A stereo camera looks out through the curved plastic hood of a robot's head, and this part closes the opening and holds a flat cover glass, 38 × 18 × 1.1 mm with 3 mm corners. The camera's face leans 13° with the hood, and its two lenses lie 18 mm apart, with 9 mm openings. The glass should stand about 2 mm before that face, with a foam seal between that is 1 mm thick when squeezed. The hood has a four-cornered recess, about 50 × 40 mm and 1.3 mm deep, with an opening that leaves a ledge up to 3 mm wide. The outside should follow the hood's skin. Stray light must not pass from one lens to the other. Spray reaches the outside. Yearly need: 200.

One face follows a double-curved hood and the other holds a flat glass at an angle to it. At 200 a year that shape is printed, in black resin, which swallows stray light and can be polished.

The panel is 1.22 mm thick at the rim and 0.4 mm smaller all round than the recess, which leaves room for adhesive on the ledge. A thicker block in the middle, 42 × 25 mm, holds the glass in a 38.4 × 18.4 mm pocket. The ledge behind the glass is 1.2 mm thick, so with the 1 mm seal the glass stands 2.2 mm before the camera.

Each lens has its own 13 mm hole, with a 5 mm bar between them. Before the glass the frame flares outward, to keep its edges out of the view.

The model, in CadQuery:

```python
"""Camera window. The dark panel frames a flat glass just before the lenses; behind the glass each lens has a hole of its own, and before it the frame flares."""

import math
import cadquery as cq

HEAD_ROWS = [(-155, -19, 17, 18, 2, 2, 0), (-152, -28, 25, 27, 2.1, 2.1, 0), (-143, -35, 32, 34, 2.2, 2.2, 0),
             (-120, -42, 38, 40, 2.4, 2.4, 0), (-80, -51, 45, 49, 2.5, 2.5, 0), (-30, -56, 50, 55, 2.4, 2.7, 0),
             (10, -55, 51, 55, 2.3, 2.7, 0), (64, -50, 51, 50, 2.05, 2.2, 0)]
PANEL_DEPTH = 1.3
CAMERA_WINDOW = [(-130, -18), (-130, 14), (-84, 20), (-76, -26)]
CAMERA_AT, CAMERA_TILT, LENSES = (-106, -2.5, 34), 13, [(-9, 0), (9, 0)]  # the middle of its face, which leans as the hood does
COVER_GLASS = (38, 18, 1.1)
LENS_GAP = 1
GLASS_LEDGE = 1.2
LENS_HOLE = 13


def arch(x, y0, y1, height, n0, n1, taper):
    """The upper half of a link's section."""
    middle, half, fine = (y0 + y1) / 2, (y1 - y0) / 2, []
    for k in range(401):
        c, s = math.cos(k * math.pi / 400), math.sin(k * math.pi / 400) * (k < 400)
        n = n1 if c > 0 else n0
        reach = (abs(c) ** n + s ** n) ** (-1 / n)
        fine.append(cq.Vector(x, middle + half * c * reach, height * s * reach * (1 - taper * c * reach)))
    run = [0]
    for a, b in zip(fine, fine[1:]):
        run.append(run[-1] + (b - a).Length)
    step = run[-1] / 14
    points = []
    for k in range(1, 14):
        s = step * k
        i = sum(r <= s for r in run) - 1
        points.append(fine[i] + (fine[i + 1] - fine[i]) * ((s - run[i]) / (run[i + 1] - run[i])))
    return cq.Edge.makeSpline([fine[0], *points, fine[-1]], tangents=[cq.Vector(0, 0, step), cq.Vector(0, 0, -step)],
                              parameters=list(range(15)), scale=False)


def even(rows, count):
    """Rows at even steps, on curves that pass through the given ones and never overshoot them."""
    steps = [math.hypot(b[0] - a[0], max(abs(v - u) for u, v in zip(a[1:4], b[1:4]))) for a, b in zip(rows, rows[1:])]
    rates = [[(v - u) / h for u, v in zip(a, b)] for a, b, h in zip(rows, rows[1:], steps)]
    slopes = [rates[0], *([2 * p * q / (p + q) if p * q > 0 else 0 for p, q in zip(a, b)] for a, b in zip(rates, rates[1:])), rates[-1]]
    out = []
    for i in range(count):
        s, k = i * sum(steps) / (count - 1), 0
        while k < len(steps) - 1 and s > steps[k]:
            s, k = s - steps[k], k + 1
        t, h = s / steps[k], steps[k]
        out.append([(1 + 2 * t) * (1 - t) ** 2 * a + t * (1 - t) ** 2 * h * p + t * t * (3 - 2 * t) * b + t * t * (t - 1) * h * q
                    for a, b, p, q in zip(rows[k], rows[k + 1], slopes[k], slopes[k + 1])])
    return out


def inset(rows, wall):
    """The rows of the room behind a wall."""
    out = []
    for k, row in enumerate(rows):
        a, b = rows[max(k - 1, 0)], rows[min(k + 1, len(rows) - 1)]
        y0, y1, z = (wall * math.hypot(1, (b[i] - a[i]) / (b[0] - a[0])) for i in (1, 2, 3))
        out.append((row[0], row[1] + y0, row[2] - y1, row[3] - z, *row[4:]))
    return out


def head_skin(wall=0):
    """A smooth solid along X through the rows."""
    arches = [arch(*row) for row in even(inset(HEAD_ROWS, wall), 26)]
    wires = [cq.Wire.assembleEdges([a, a.mirror("XY")]) for a in arches]
    return cq.Workplane(obj=cq.Solid.makeLoft(wires))


def rounded(length, width, radius):
    return cq.Sketch().rect(length, width).vertices().fillet(radius)


tilt = math.radians(CAMERA_TILT)
CAMERA_FACE = cq.Plane(origin=CAMERA_AT, xDir=(math.cos(tilt), 0, math.sin(tilt)), normal=(-math.sin(tilt), 0, math.cos(tilt)))

length, width, thickness = COVER_GLASS

# What lies inside the panel's outline, from so deep under the hood's face outward
panel = (
    cq.Workplane("XY", origin=(0, 0, 20))
    .polyline(CAMERA_WINDOW[::-1]).close()
    .offset2D(-0.4)
    .extrude(50)
    .edges("|Z").fillet(8 - 0.4)
    .cut(head_skin(PANEL_DEPTH - 0.08))
    .intersect(head_skin())
)

glass_boss = (
    cq.Workplane(CAMERA_FACE).workplane(offset=LENS_GAP)
    .placeSketch(rounded(length + 4, width + 7, 4))
    .extrude(15)
    .intersect(head_skin(PANEL_DEPTH / 2))
)

glass_room = (
    cq.Workplane(CAMERA_FACE).workplane(offset=LENS_GAP + GLASS_LEDGE)
    .placeSketch(*(
        rounded(length + 0.4 + 2 * flare, width + 0.4 + 6 * flare, 3.2).moved(cq.Location(cq.Vector(0, 0, z)))
        for z, flare in ((0, 0), (thickness, 0), (10, 1))
    ))
    .loft(ruled=True)
)

lens_holes = (
    cq.Workplane(CAMERA_FACE).workplane(offset=LENS_GAP + GLASS_LEDGE)
    .pushPoints(LENSES)
    .circle(LENS_HOLE / 2)
    .extrude(-GLASS_LEDGE)
)

result = panel.union(glass_boss).cut(glass_room).cut(lens_holes)
```
